A screwed cap under a spray tank must seal against the outlet's neck, and is opened for cleaning with the season's pesticides still in the joint. The neck's flat end is a ring from 44 to 56.6 mm in diameter; the cap offers a flat floor in a recess 56.1 mm across, and inside the seal lies a strainer's rim, 46.5 mm across and 1.5 mm thick, which has to come out with it. Screwed up by hand, the cap stops with 1.75 mm between floor and neck, the liquid stands 0.43 m above, and 1,500 seals are needed a year.

With 0.43 m of liquid the pressure is only about 4 kPa, so chemistry matters more than force. FKM stands most of the solvents in pesticides, which swell cheaper rubbers.

A flat ring suits the place: 53 mm outside and 46 mm inside. The inside is 0.5 mm less than the strainer's rim, so the ring is stretched onto it and both come out together when the cap is opened.

The thickness is 2 mm. In a gap of 1.75 mm it is squeezed by 0.25 mm, or an eighth, and the outside leaves room for that. Rubber gives way sideways and hardly shrinks, and between the strainer's rim and the recess's wall there are only 4.8 x 1.75 = 8.4 mm². A ring that filled the recess, 56 mm outside, would have a section of 5 x 2 = 10 mm². Stretched onto the rim, it would also grow to about 56.4 mm outside, 0.3 mm more than the recess. At 53 mm the section is 3.5 x 2 = 7 mm², which has room to spread, and a hand can squeeze it. If someone tightens harder, the strainer's 1.5 mm rim meets the neck and limits the squeeze to a quarter, where 4.8 x 1.5 = 7.2 mm² still hold the ring.

A flat ring from 2 mm sheet needs only a steel-rule die. A moulded seal would need a tool for no gain.

The model, in CadQuery:

```python
"""Outlet gasket."""

import cadquery as cq

OUTLET_D = 59.6
GASKET_T = 2
STRAINER_D = 46.5

# each is stretched onto its seat; the outlet's has room to spread in its cap
outer, inner, thick = OUTLET_D - 6.6, STRAINER_D - 0.5, GASKET_T

result = cq.Workplane("XY").circle(outer / 2).circle(inner / 2).extrude(thick)
```
